Pumps and hoses on a travelling carriage need a hood that one person can lift off; design its two sides and roof, to which flat front and back sheets are welded. Datum: middle of the carriage plate's upper front edge, x right, y back, z up. The plate spans x ±291, y 0 to 372, 15 mm thick, with M4 threads in its left edge at y 55, 186 and 317, z -7.5. The arm's root reaches z 341; leave 150 mm above it for hands. A chain bracket reaches y 510. Fixed tank fittings, from y 400 back, stand up to z 102 and must pass beneath. The chain, 90 wide and 60 high, enters from the left at y 446, z 168, and swings down at one end of travel. A hatch over the pumps at (-92, 157) has three M4 screws on a 230 mm circle. 100 a year.

Sides and roof are one strip of 1.2 mm DC01, laser-cut and folded twice. It weighs about 7 kg, and the whole hood with its hatch about 13 kg, so one person can lift it. The inside radius of 24 mm gives the long upper edges a soft shape.

The sides stand against the plate's edges, 584 mm apart outside. The roof is at z 519, which leaves about 177 mm above the arm's root. The depth of 518 mm covers the chain bracket with 8 mm to spare.

Behind y 374 both sides are cut away up to z 128, so the hood passes 26 mm above the tank fittings.

The left side has an opening 106 mm wide for the chain, 8 mm more than the chain on each side. It runs down into the cut-away, because the chain swings down there.

The hatch hole is 193 mm across, with three clinch nuts around it, as the sheet is too thin to tap. Three 4.5 mm holes screw the left side to the plate.

CAD program (CadQuery, mm):

```python
"""Hood wrap."""

import math
import cadquery as cq

T12 = 1.21
CLEAR = {3: 3.4, 4: 4.5, 5: 5.5, 6: 6.6, 8: 9}
CLINCH = {3: (4.2, 6.3, 1.5), 4: (5.4, 7.9, 2), 5: (6.4, 8.7, 2), 6: (8.7, 11, 4)}  # shank, body, height
CARRIAGE_AT = (1290, 668, 1056)
PLATE_L = 582
PLATE_T = 15
HOOD_DEEP, HOOD_H, HOOD_R, NOTCH_Y, NOTCH_Z = 518, 519, 24, 374, 128  # the notch passes 26 above the tank fittings
RING_AT = (-92, 157)
RING_BORE = 193
RING_PCD = 230
RING_SCREWS = [(RING_PCD / 2 * math.cos(math.radians(a)), RING_PCD / 2 * math.sin(math.radians(a))) for a in (90, 210, 330)]
HOOD_SIDE_Y = (55, 186, 317)
CHAIN_W = 90
CHAIN_H = 60
CHAIN_Y = 1114
CHAIN_TOP = 1224
CHAIN_ROOM = 8  # beside the chain, where it drops out of the hood at the left of X


def arch(width, top, radius):
    """A block standing on the hood's lower edge, with its two upper edges rounded."""
    return (
        cq.Workplane("XY", origin=(0, 0, -PLATE_T))
        .box(width, HOOD_DEEP, top + PLATE_T, centered=(True, False, False))
        .edges("|Y and >Z")
        .fillet(radius)
    )


half, chain_y, chain_z = PLATE_L / 2 + T12, CHAIN_Y - CARRIAGE_AT[1], CHAIN_TOP - CARRIAGE_AT[2]

hood = arch(2 * half, HOOD_H, HOOD_R + T12).cut(arch(PLATE_L, HOOD_H - T12, HOOD_R))

# passes over the tanks
notch = cq.Workplane("XY", origin=(0, NOTCH_Y, -PLATE_T)).box(
    2 * half, HOOD_DEEP - NOTCH_Y, NOTCH_Z + PLATE_T, centered=(True, False, False)
)

# the chain's way in
chain_way = (
    cq.Workplane("YZ", origin=(-half, chain_y, chain_z - 15))
    .rect(CHAIN_W + 2 * CHAIN_ROOM, 2 * CHAIN_H)
    .extrude(half)
    .edges("|X")
    .fillet(6)
)

ring = cq.Workplane("XY", origin=(*RING_AT, HOOD_H))
ring_bore = ring.circle(RING_BORE / 2).extrude(-T12)
ring_screws = ring.pushPoints(RING_SCREWS).circle(CLINCH[4][0] / 2).extrude(-T12, combine=False)

side_holes = (
    cq.Workplane("YZ", origin=(-half, 0, 0))
    .pushPoints([(y, -PLATE_T / 2) for y in HOOD_SIDE_Y])
    .circle(CLEAR[4] / 2)
    .extrude(T12)
)

result = hood.cut(notch).cut(chain_way).cut(ring_bore).cut(ring_screws).cut(side_holes)
```
